This body of a servo motor holds the stator against 36 N m and sheds at least 180 W into 40 °C air, under water jets; 3,000 are needed a year. With z measured from the motor's mounting face, it meets the front flange at z = 11 (82 mm h6 spigot to z = 20, four M5 screws from behind at x ±52, y ±27, 4 mm dowel at y −51), the stator from 60 to 180 (rim 100.12 to 100.14 mm, coil ends 94 mm across and 22 mm longer each way, keyway for a 4 mm pin), an 84 mm brake from 218 to 258, and the rear shield at 270 (104 mm h6 spigot 12 mm long, M5 screws at ±43.5, 4 mm dowel at x 29, y −50, gasket to be squeezed to 1.2 mm). Seven leads pass over the brake at y = 48 in a row 23 mm wide, then through a grommet 27.6 mm wide (y 38 to 58, z 258 to 270), and four M8 mounting bolts on a 115 mm circle need a ring spanner behind the flange.

The shape has closed ribs outside and a long bore inside, so it is gravity die cast in A356 round a sand core, which needs no draft. The three seats are then bored in line, which centres rotor and stator.

- **Stator seat:** 100 mm, −0.035/0, so the fit is 0.120 to 0.175 mm tight. The wall is 5 mm. A 3.98 mm hole at z = 170 takes the pin.
- **Ribs:** thirteen at 15 mm pitch, 5.2 mm thick at the root, drafted 3°.
- **Neck:** 92 mm across, which leaves 11.5 mm from each mounting bolt's axis to its wall. 21 mm reliefs take washer and spanner.
- **Lead duct:** hollow only from z = 190, behind the stack, so the stator's seat stays a closed ring.
- **Rear end:** four feet stand 1.2 mm above the gasket's seat. They set the squeeze and hold the M5 threads outside the seal.

The part in build123d (millimetres):

```python
"""Ribbed housing."""

import functools
import math
from build123d import *

STOCK = 1  # on each cast face that is machined
LEAD = 0.5  # lead-in chamfers
EDGE_BREAK = 0.3  # on the castings' cut edges that a hand meets
DOWEL_GRIP = 0.02
GASKET_GAP = 1.2
CLEARANCE = {3: 3.4, 4: 4.5, 5: 5.5}
PITCH = {3: 0.5, 4: 0.7, 5: 0.8, 8: 1.25, 16: 1.5}
DOWEL_D, DOWEL_L, DOWEL_IN = 4, 12, 6
DOWEL_PLAY = 0.1
FRAME = 115
FLANGE_T = 11
BOLT_CIRCLE = 115
FRONT_SPIGOT_D = 82
FRONT_SPIGOT_Z = 20
FRONT_SCREW_X = 52
FRONT_SCREW_Y = 27
FRONT_SCREWS = [(x * FRONT_SCREW_X, y * FRONT_SCREW_Y) for x, y in ((1, 1), (-1, 1), (-1, -1), (1, -1))]
FRONT_DOWEL = (0, -51)
HOUSING_Z = FLANGE_T
COLLAR_W, COLLAR_Z = 54, 18
LUG_W, LUG_Z = 66, 19.5  # the collars at the sides are the lugs for the flange's screws; a hex key works in the 31 between their heads and the first rib
HEAD_ROOM, HEAD_ROOM_X, HEAD_ROOM_Y = 6, 47.3, 19.5  # the milled seat of a screw's head: its length, floor and inner end
SPANNER_ROOM_D, RELIEF_Z = 21, 22  # round each M8 mounting bolt, for its washer and a ring spanner
SPINE_W, SPINE_DRAFT, SPINE_FOOT = 42, 3, 1.6
NECK_D, NECK_Z, SHOULDER_D, SHOULDER_Z, BARREL_D, BARREL_Z = 92, 30, 105, 35.5, 110, 53  # the neck stands 11.5 off the mounting bolts' axes
SPINE_PROUD = 0.3  # over the collars and the end wall
BAR_LOW = 30  # spines, collars and duct start inside the bore
RIB_FIRST, RIB_PITCH, RIB_COUNT = 60, 15, 13
RIB_ROOT, RIB_DRAFT, RIB_FOOT, RIB_EDGE = 5.2, 3, 2, 2.5
RIB_TOP, RIB_CORNER, RIB_RISE, RIB_BLEND = 56.8, 49.5, 5, 6  # a rib's edge rises from the spine to its clipped corner
END_WALL_Z, END_CLIP = 254, 10
SHIELD_Z = 270
FEET_D, FEET_FROM = 114, 36  # four feet round the shield's bolts stand above the gasket's seat
DUCT_W, DUCT_TOP, DUCT_Z, DUCT_WALL = 38, 62, 85, 4
DUCT_INSIDE, DUCT_LEDGE = 28, 1.5  # it is hollow only behind the stack, so that the stator's seat is a closed ring; the grommet stops on a ledge in its roof
NECK_BORE = 84
COIL_ROOM_D, BRAKE_ROOM_D = 98, 102
REAR_SPIGOT_D, REAR_SPIGOT_L = 104, 12
REAR_SEAT_Z = SHIELD_Z - REAR_SPIGOT_L - 1
REAR_BOLT, REAR_TAP, REAR_DRILL = 43.5, 11.5, 13
REAR_BOLTS = [(x * REAR_BOLT, y * REAR_BOLT) for x, y in ((1, 1), (-1, 1), (-1, -1), (1, -1))]
REAR_DOWEL = (29, -50)
STATOR_PIN_Z = 170
STATOR_D = 100
SHEET, SHEETS, STACK_Z = 0.5, 240, 60
STACK = SHEET * SHEETS
STACK_END = STACK_Z + STACK
BRAKE_BACK = SHIELD_Z - REAR_SPIGOT_L
UP = (Align.CENTER, Align.CENTER, Align.MIN)


def slope(angle):
    return math.tan(math.radians(angle))


def section(*points):
    """Half section about z through (radius, z) points; a third number rounds that corner."""
    with BuildSketch() as half:
        with BuildLine():
            Polyline(*[p[:2] for p in points], close=True)
        make_face()
        for p in points:
            if len(p) > 2:
                fillet(half.vertices().sort_by_distance(p[:2])[0], p[2])
    return Plane.XZ * half.sketch


def clipped_square(side, clip, blend):
    with BuildSketch() as outline:
        Rectangle(side, side)
        chamfer(outline.vertices(), clip)
        fillet(outline.vertices(), blend)
    return outline.sketch


def tapped_hole(d, tap, drill, point=20):
    """A blind tapped hole from z = 0 down, with its drill's point."""
    core = (d - PITCH[d]) / 2
    with BuildPart() as hole:
        revolve(section((0, 0), (d / 2, 0), (d / 2, -tap), (core, -tap), (core, -drill), (0, -drill - core * slope(point))), Axis.Z)
    return hole.part


def plain_hole(d, deep):
    """A blind hole from z = 0 down, with its drill's point."""
    with BuildPart() as hole:
        revolve(section((0, 0), (d / 2, 0), (d / 2, -deep), (0, -deep - d / 2 * slope(20))), Axis.Z)
    return hole.part


def rims(part, axis, level):
    """The outlines of the flat faces that lie square to an axis at one level."""
    return [face.outer_wire() for face in part.faces().filter_by(axis).filter_by_position(axis, level - 0.01, level + 0.01)]


def rim_edges(part, axis, *levels):
    return [edge for level in levels for rim in rims(part, axis, level) for edge in rim.edges()]


def housing_rib():
    """One rib across one corner, about z = 0."""
    root, tip = BARREL_D / 2, FRAME * 0.7
    half = RIB_ROOT / 2 - (tip - root) * slope(RIB_DRAFT)
    start = RIB_TOP - RIB_CORNER * slope(RIB_RISE)
    with BuildPart() as rib:
        with BuildSketch() as outline:
            Polygon((0, 0), (start, 0), (RIB_TOP, RIB_CORNER), (RIB_CORNER, RIB_TOP), (0, start), align=None)
            fillet([v for v in outline.vertices() if v.X > 1 and v.Y > 1], RIB_BLEND)
        extrude(amount=RIB_EDGE + 0.2, both=True)
        fillet([e for e in rib.edges() if min(e.center().X, e.center().Y) > 1 and abs(e.center().Z) > 1], RIB_EDGE)
        Cylinder(root + RIB_FOOT + 0.3, RIB_PITCH)
        revolve(section((root - 2, -RIB_ROOT), (root, -RIB_ROOT), (root, -RIB_ROOT / 2, RIB_FOOT), (tip, -half), (tip, half), (root, RIB_ROOT / 2, RIB_FOOT), (root, RIB_ROOT),
                        (root - 2, RIB_ROOT)).rotate(Axis.Z, 20), Axis.Z, 50, mode=Mode.INTERSECT)
    return rib.part


def bar_profile(width, top, edge):
    """A spine, collar or duct in section, drafted toward its top."""
    foot = width / 2 + (top - BAR_LOW) * slope(SPINE_DRAFT)
    with BuildSketch() as profile:
        Polygon((foot, BAR_LOW), (width / 2, top), (-width / 2, top), (-foot, BAR_LOW), align=None)
        fillet(profile.vertices().group_by(Axis.Y)[-1], edge)
    return profile.sketch


def housing_bar(width, top, start, end, edge, lean):
    """lean: how far the bar's ends draw in."""
    with BuildPart() as bar:
        extrude(Plane.XY.offset(start) * bar_profile(width, top, edge), end - start)
        with BuildSketch(Plane.YZ):
            Polygon((BAR_LOW, start), (top + 1, start + lean[0]), (top + 1, end - lean[1]), (BAR_LOW, end), align=None)
        extrude(amount=width, both=True, mode=Mode.INTERSECT)
    return bar.part


def barrel_profile():
    with BuildSketch() as profile:
        Circle(BARREL_D / 2)
        with PolarLocations(0, 4):
            add(bar_profile(SPINE_W, FRAME / 2, 0.8))
        fillet([v for v in profile.vertices() if math.isclose(math.hypot(v.X, v.Y), BARREL_D / 2, abs_tol=0.01)], SPINE_FOOT)
    return profile.sketch


@functools.cache
def housing_skin():
    front, back = HOUSING_Z - STOCK, SHIELD_Z + STOCK
    rib = housing_rib()
    with BuildPart() as skin:
        revolve(section((0, front), (NECK_D / 2, front), (NECK_D / 2, NECK_Z, 3), (SHOULDER_D / 2, SHOULDER_Z, 3), (SHOULDER_D / 2, BARREL_Z - 4, 3), (BARREL_D / 2, BARREL_Z, 2),
                        (BARREL_D / 2, END_WALL_Z - 1, RIB_FOOT), (FRAME * 0.7, END_WALL_Z + 0.4), (FRAME * 0.7, back), (0, back)), Axis.Z)
        extrude(clipped_square(FRAME - 2 * SPINE_PROUD, END_CLIP, RIB_BLEND), back, mode=Mode.INTERSECT)
        with PolarLocations(0, 4):
            add(housing_bar(SPINE_W, FRAME / 2, front, back, 0.8, (0, 0)))
        with PolarLocations(0, 2):
            add(housing_bar(COLLAR_W, FRAME / 2 - SPINE_PROUD, front, COLLAR_Z + 1, 0.8, (0, 1)))
        with PolarLocations(0, 2, 90):
            add(housing_bar(LUG_W, FRAME / 2 - SPINE_PROUD, front, LUG_Z + STOCK + 1, 0.8, (0, 1)))
        extrude(Plane.XY.offset(RIB_FIRST) * barrel_profile(), back - RIB_FIRST)
        add(housing_bar(DUCT_W - 0.6, DUCT_TOP, DUCT_Z - 2, back, 1.2, (2.4, 0)))
        with Locations(*[(0, 0, RIB_FIRST + RIB_PITCH * k) for k in range(RIB_COUNT)]), PolarLocations(0, 4):
            add(rib)
    return skin.part


@functools.cache
def housing_room():
    """What the sand core leaves free."""
    front, back, seat, room_r = HOUSING_Z - STOCK, SHIELD_Z + STOCK, FRONT_SPIGOT_D / 2 - STOCK, COIL_ROOM_D / 2
    with BuildPart() as room:
        revolve(section((0, front), (seat, front), (seat, FRONT_SPIGOT_Z), (NECK_BORE / 2, FRONT_SPIGOT_Z + 2, 2), (NECK_BORE / 2, NECK_Z + 2, 2), (room_r, SHOULDER_Z + 2, 2), (room_r, STACK_END + 1),
                        (BRAKE_ROOM_D / 2, STACK_END + 8), (BRAKE_ROOM_D / 2, back), (0, back)), Axis.Z)
        for start, roof in ((STACK_END + 10, DUCT_TOP - DUCT_WALL - DUCT_LEDGE), (BRAKE_BACK, DUCT_TOP - DUCT_WALL)):
            with BuildSketch(Plane.XY.offset(start)):
                with Locations((0, roof)):
                    RectangleRounded(DUCT_INSIDE, 20, 2, align=(Align.CENTER, Align.MAX))
            extrude(amount=back - start)
    return room.part


def between_feet(ease=0):
    """The part of the rear face that the gasket may take."""
    with BuildSketch() as seat:
        Circle(FEET_D / 2 - ease)
        with PolarLocations(0, 2, 0, 180):
            Rectangle(2 * FRAME, 2 * (FEET_FROM - ease))
    return seat.sketch


def head_room():
    """The pocket for one flange screw's head, about z = 0."""
    with BuildPart() as pocket:
        with BuildSketch(Plane.YZ.offset(HEAD_ROOM_X)):
            with Locations((HEAD_ROOM_Y, 0)):
                SlotOverall(LUG_W / 2 + HEAD_ROOM - HEAD_ROOM_Y, HEAD_ROOM, align=(Align.MIN, Align.CENTER))
        extrude(amount=FRAME / 2)
    return pocket.part


def round_seat(housing):
    """The open edges of the gasket's seat, from foot to foot."""
    return [edge for edge in rim_edges(housing, Axis.Z, SHIELD_Z - GASKET_GAP) if min(abs(edge.center().X), abs(edge.center().Y)) < FEET_FROM - 1]


seat = SHIELD_Z - GASKET_GAP
with BuildPart() as housing:
    add(housing_skin())
    add(housing_room(), mode=Mode.SUBTRACT)
    split(bisect_by=Plane.XY.offset(HOUSING_Z))
    split(bisect_by=Plane.XY.offset(SHIELD_Z), keep=Keep.BOTTOM)
    extrude(Plane.XY.offset(seat) * between_feet(), GASKET_GAP, mode=Mode.SUBTRACT)
    revolve(section((0, HOUSING_Z), (FRONT_SPIGOT_D / 2 + LEAD, HOUSING_Z), (FRONT_SPIGOT_D / 2, HOUSING_Z + LEAD), (FRONT_SPIGOT_D / 2, NECK_Z), (0, NECK_Z)), Axis.Z, mode=Mode.SUBTRACT)
    revolve(section((0, STACK_Z), (STATOR_D / 2, STACK_Z), (STATOR_D / 2, REAR_SEAT_Z), (REAR_SPIGOT_D / 2, REAR_SEAT_Z), (REAR_SPIGOT_D / 2, seat - LEAD),
                    (REAR_SPIGOT_D / 2 + LEAD, seat), (0, seat)), Axis.Z, mode=Mode.SUBTRACT)
    with BuildSketch():
        with PolarLocations(BOLT_CIRCLE / 2, 4, 45):
            Circle(SPANNER_ROOM_D / 2)
        with Locations(*FRONT_SCREWS):
            Circle(CLEARANCE[5] / 2)
    extrude(amount=RELIEF_Z, mode=Mode.SUBTRACT)
    with Locations((0, 0, LUG_Z + HEAD_ROOM / 2)), PolarLocations(0, 2), Locations(Rot(0, 0, 0), Rot(0, 180, 0)):
        add(head_room(), mode=Mode.SUBTRACT)
    with Locations(Pos(*FRONT_DOWEL, HOUSING_Z) * Rot(180, 0, 0), (*REAR_DOWEL, SHIELD_Z)):
        add(plain_hole(DOWEL_D + DOWEL_PLAY, DOWEL_L - DOWEL_IN + 1), mode=Mode.SUBTRACT)
    with Locations(*[(*p, SHIELD_Z) for p in REAR_BOLTS]):
        add(tapped_hole(5, REAR_TAP, REAR_DRILL), mode=Mode.SUBTRACT)
    with Locations(Pos(0, 0, STATOR_PIN_Z) * Rot(90, 0, 0)):
        Cylinder((DOWEL_D - DOWEL_GRIP) / 2, FRAME, align=UP, mode=Mode.SUBTRACT)
    chamfer([*rim_edges(housing, Axis.Z, HOUSING_Z, SHIELD_Z), *round_seat(housing)], EDGE_BREAK)

result = housing.part
```
